Design the lid that closes the underside of a servo case. Take z = 0 as the servo's underside and x = 0, y = 0 as its middle; nothing may stand below z = 0.

The case wall ends at z = 1.8, where it is 35.6 x 15.4 mm outside and 33.6 x 13.4 mm inside. Four screws come from below at x ±16, y ±5.9: 1.7 mm thread, heads 3.0 mm across and 0.9 mm high. They pass posts of 1.75 mm radius in the case corners.

Inside, a 12 mm motor at x = -8.7 ends at z = 2.0, with solder tags down to z = 1.3. A foam pad, 4 x 9 mm and 5 mm thick when free, rests on the lid at x = 6.2 and pushes a board up at z = 4.7. At the +x end the lid squeezes a soft lead seal, 5 mm wide at its neck, from 3.1 to 2.6 mm.

Dust, vibration, 0 to 50 °C. Yearly need: 30,000.

The lid has 1.8 mm of height for floor, rim and screw heads. Injection-moulded PA6-GF30 lets me shape all three in one shot.

The floor is 1.1 mm thick, which leaves 0.2 mm under the motor's tags and 3.6 mm for the foam pad, so the pad stays compressed by 1.4 mm. At each corner an open notch 0.9 mm deep takes the screw head flush with the underside. Another 0.9 mm of solid plastic remains above it for the head to clamp.

A lip 0.8 mm thick and 1 mm high locates the lid inside the case wall with 0.1 mm of play, and makes the joint a step against dust. It is interrupted in three kinds of place: at the screw posts, at the lead seal, and beside the motor. There its inner face would lie 5.8 mm from the middle, inside the can's 6 mm radius.

The model, in build123d:

```python
"""Bottom cover."""

from math import radians, tan
from build123d import *

LENGTH, WIDTH, CORNER_R = 36, 15.8, 1  # at the tabs' underside, where the case is widest
DRAFT = 0.6
WALL, FLOOR, RIB = 1.0, 1.1, 0.9
LOW_SEAM_Z = 1.8
SEAM_BREAK = 0.15
LIP_T, LIP_H, LIP_PLAY, LIP_LEAD_IN = 0.8, 1.0, 0.1, 0.25  # stepped joints
TAB_Z = 19.6
SCREW_X, SCREW_Y, POST_R = 16, 5.9, 1.75
NOTCH_H, NOTCH_R, BASE_R = 0.9, 1.7, 0.5
FINE_M, COARSE_M = 0.3, 0.4
MOTOR_TEETH, FIRST_WHEEL_TEETH = 8, 36
THIRD_PINION_TEETH, OUTPUT_TEETH = 11, 32  # the coarse stage
OUTPUT_X = 6.5
CENTRE_X = OUTPUT_X - COARSE_M * (THIRD_PINION_TEETH + OUTPUT_TEETH) / 2
MOTOR_X = CENTRE_X - FINE_M * (MOTOR_TEETH + FIRST_WHEEL_TEETH) / 2  # the motor's axis, placed by the gears' centre distances
CLEAR_D = 1.9
MOTOR_D = 12
SLOPE = tan(radians(DRAFT))
CORNERS = [(sx * SCREW_X, sy * SCREW_Y) for sx in (-1, 1) for sy in (-1, 1)]


def up(z):
    return Plane.XY.offset(z)


def down(z):
    return Plane(origin=(0, 0, z), x_dir=(1, 0, 0), z_dir=(0, 0, -1))


def inset_at(z):
    """How far the draft draws the case in at height z."""
    return abs(z - TAB_Z) * SLOPE


def case_outline(inset, radius=CORNER_R):
    with BuildSketch() as outline:
        RectangleRounded(LENGTH - 2 * inset, WIDTH - 2 * inset, radius)
    return outline.sketch


def corner_pads(radius):
    """Four pads that reach from outside the case to a round about each screw."""
    with BuildSketch() as pads:
        with Locations(*[(x + (radius if x > 0 else -radius), y + (radius if y > 0 else -radius)) for x, y in CORNERS]):
            RectangleRounded(4 * radius, 4 * radius, radius)
    return pads.sketch


def lip_outline(inset, draw_in):
    """A locating lip inside a wall, broken at the screw posts."""
    with BuildSketch() as lip:
        add(case_outline(inset))
        add(case_outline(inset + draw_in), mode=Mode.SUBTRACT)
        add(corner_pads(POST_R + 0.15), mode=Mode.SUBTRACT)
    return lip.sketch


CASE_INSET = inset_at(LOW_SEAM_Z) + WALL  # inside of the middle case at its rim
END_WALL_X = LENGTH / 2 - CASE_INSET + WALL / 2

with BuildPart() as cover:
    extrude(down(LOW_SEAM_Z) * case_outline(inset_at(LOW_SEAM_Z)), LOW_SEAM_Z, taper=DRAFT)
    fillet(cover.edges().group_by(Axis.Z)[0], BASE_R)
    chamfer(cover.edges().group_by(Axis.Z)[-1], SEAM_BREAK)
    extrude(corner_pads(NOTCH_R), NOTCH_H, mode=Mode.SUBTRACT)
    # tray, screw holes and the locating lip, which is broken at the lead and beside the motor
    with BuildSketch(up(FLOOR)):
        add(case_outline(CASE_INSET + LIP_PLAY + LIP_T))
        add(corner_pads(NOTCH_R + RIB), mode=Mode.SUBTRACT)
    extrude(amount=LOW_SEAM_Z, mode=Mode.SUBTRACT)
    with BuildPart() as lip:
        with BuildSketch(up(LOW_SEAM_Z)):
            add(lip_outline(CASE_INSET + LIP_PLAY, LIP_T))
            with Locations((END_WALL_X, 0)):
                Rectangle(4 * WALL, 2 * SCREW_Y - POST_R, mode=Mode.SUBTRACT)
            with Locations((MOTOR_X, 0)):
                Rectangle(MOTOR_D, WIDTH, mode=Mode.SUBTRACT)
        extrude(amount=LIP_H)
        chamfer(lip.edges().group_by(Axis.Z)[-1].filter_by(lambda e: e.length > 4 * WALL), LIP_LEAD_IN)
    with Locations(*[(x, y, LOW_SEAM_Z) for x, y in CORNERS]):
        Hole(CLEAR_D / 2)

result = cover.part
```
